The part is the soft end of a robot finger, which touches and grips goods with 10 N at the pad, 42 mm beyond the last joint. From that joint's axis, x runs to the tip and z to the finger's back. The finger's nylon core offers a blade 4.2 mm thick. At x 5 it reaches from z −3 to 5.6, and it tapers to a round end of 2.4 mm radius centred at x 41.5, z −4.3. Behind the blade stands a collar, about 13.7 wide and 14 high. Its front face lies at x 6.6 up to z 3, then steps back to x 4.1 above z 7. The whole finger segment is to be 47 mm long. Indoor dust and wear are expected, and 2,000 are needed a year.

Grip and wear both call for solid rubber, so the sleeve is compression moulded in NBR, with a pocket that fits the blade. It is bonded there, because a push fit could be pulled off by whatever the finger holds.

Outside, it continues the collar's oval section without a step, narrows to 12.6 mm, then widens to 13.4 mm at the pad and closes in a 6 mm dome at 47 mm. The palm side drops from z −5.8 to −9.6 toward the tip, which leaves 2.6 to 2.9 mm of rubber under the blade, where objects are pinched, and about 3 mm in front of it. The back slopes down to z 1, so the end is slim enough to get under things.

The rear edge follows the collar's stepped face, so the joint between rubber and nylon closes all round.

The part in CadQuery (millimetres):

```python
"""Finger sleeve. Three fingers share one core: the middle finger's greater length is in its sleeve."""

import math
import cadquery as cq

DRAFT = 1
PITCH = 19.3
FINGERS = {"index": (136.6, 1.5 * PITCH, 2, 47, 31), "middle": (137, 0.5 * PITCH, 0, 49.3, 40),
           "ring": (136.7, -0.5 * PITCH, -3, 47, 46), "little": (135.3, -1.5 * PITCH, -6, 41.3, 39)}
EAR, HOOD, TANG, DOME = 4.6, 2.4, 2.1, 6
COLLAR = [(EAR + 2, -14), (EAR + 2, 3), (HOOD + 1.7, 7), (HOOD + 1.7, 14)]      # where a tip's collar meets its sleeve


def fingertip_skin(finger):
    length = FINGERS[finger][3]
    return [(1, 7.1, -6.3, 8.4, 2.6), (length - 29, 6.3, -5.8, 6.8, 2.5), (length - 16, 6.7, -8.2, 4.2, 2.4), (length - DOME, 6.3, -9.6, 1, 2.4)]


def even(rows, count):
    """Rows at even steps of x, on curves through the given ones that never overshoot them."""
    rates = [[(v - u) / (b[0] - a[0]) for u, v in zip(a, b)] for a, b in zip(rows, rows[1:])]
    slopes = [rates[0], *([2 * p * q / (p + q) if p * q > 0 else 0 for p, q in zip(a, b)] for a, b in zip(rates, rates[1:])), rates[-1]]
    out = []
    for i in range(count):
        x = rows[0][0] + (rows[-1][0] - rows[0][0]) * i / (count - 1)
        k = min(sum(row[0] <= x for row in rows), len(rates)) - 1
        step = rows[k + 1][0] - rows[k][0]
        t = (x - rows[k][0]) / step
        out.append([(1 + 2 * t) * (1 - t) ** 2 * a + t * (1 - t) ** 2 * step * p + t * t * (3 - 2 * t) * b + t * t * (t - 1) * step * q
                    for a, b, p, q in zip(rows[k], rows[k + 1], slopes[k], slopes[k + 1])])
    return out


def half_oval(x, half, z0, z1, fullness, spans=14):
    """One side of a digit's section, from its palm side to its back; it leans in from the parting by the draft."""
    mid, high, lean = (z0 + z1) / 2, (z1 - z0) / 2, abs(half) * math.tan(math.radians(1.5 * DRAFT))
    power = 2 / fullness
    fine = []
    for k in range(401):
        out = math.sin(k * math.pi / 400) ** power if 0 < k < 400 else 0
        cosine = math.cos(k * math.pi / 400)
        fine.append(cq.Vector(x, half * out, mid - (high - lean * out) * math.copysign(abs(cosine) ** power, cosine)))
    run = [0]
    for a, b in zip(fine, fine[1:]):
        run.append(run[-1] + (b - a).Length)
    points = [fine[0]]
    for k in range(1, spans):
        s = run[-1] * k / spans
        i = sum(r <= s for r in run) - 1
        points.append(fine[i] + (fine[i + 1] - fine[i]) * ((s - run[i]) / (run[i + 1] - run[i])))
    points.append(fine[-1])
    ways = [cq.Vector(0, way * half, lean).normalized() * (run[-1] / spans) for way in (1, -1)]
    return cq.Edge.makeSpline(points, tangents=ways, parameters=list(range(spans + 1)), scale=False)


def limb(rows, dome):
    """A digit's smooth body through rows; dome closes its end."""
    rows = even(rows, 12)
    x, half, z0, z1, n = rows[-1]
    slopes = [(b - a) / (x - rows[-2][0]) for a, b in zip(rows[-2], rows[-1])]
    for angle in (22, 42, 58, 72, 83):
        on, size = dome * math.sin(math.radians(angle)), math.cos(math.radians(angle))
        low, high = z0 + slopes[2] * on, z1 + slopes[3] * on
        rows.append((x + on, (half + slopes[1] * on) * size, (low + high - (high - low) * size) / 2, (low + high + (high - low) * size) / 2, n))
    return cq.Solid.makeLoft([cq.Wire.assembleEdges([half_oval(x, -half, z0, z1, n), half_oval(x, half, z0, z1, n)])
                              for x, half, z0, z1, n in rows])


def tang(rows):
    """The blade that carries a sleeve."""
    x, _, low, high, _ = rows[-1]
    bottom, top = (EAR + 0.8, -3), (EAR - 0.4, 5.6)
    tip, radius = (x + 0.5, (low + high) / 2), 2.4

    def rim(angle):
        return tip[0] + radius * math.cos(angle), tip[1] + radius * math.sin(angle)

    # the angles at which the blade's straight sides touch its round tip
    under = math.atan2(tip[1] - bottom[1], tip[0] - bottom[0]) - math.acos(-radius / math.dist(bottom, tip))
    over = math.atan2(top[1] - tip[1], top[0] - tip[0]) - math.acos(radius / math.dist(tip, top))
    return (
        cq.Workplane("XZ")
        .workplane(offset=-TANG)
        .moveTo(*bottom)
        .lineTo(*rim(under))
        .threePointArc(rim((under + over) / 2), rim(over))
        .lineTo(*top)
        .close()
        .extrude(2 * TANG)
    )


finger = "index"
rows = fingertip_skin(finger)
core = fingertip_skin("index" if finger == "middle" else finger)

collar = (
    cq.Workplane("XZ")
    .workplane(offset=-9)
    .polyline([*COLLAR, (-5, 14), (-5, -14)])
    .close()
    .extrude(18)
    .edges(cq.selectors.BoxSelector((HOOD + 1, -1, 2), (EAR + 3, 1, 8)))
    .fillet(3)
)

result = cq.Workplane(obj=limb(rows, DOME)).cut(collar).cut(tang(core))
```
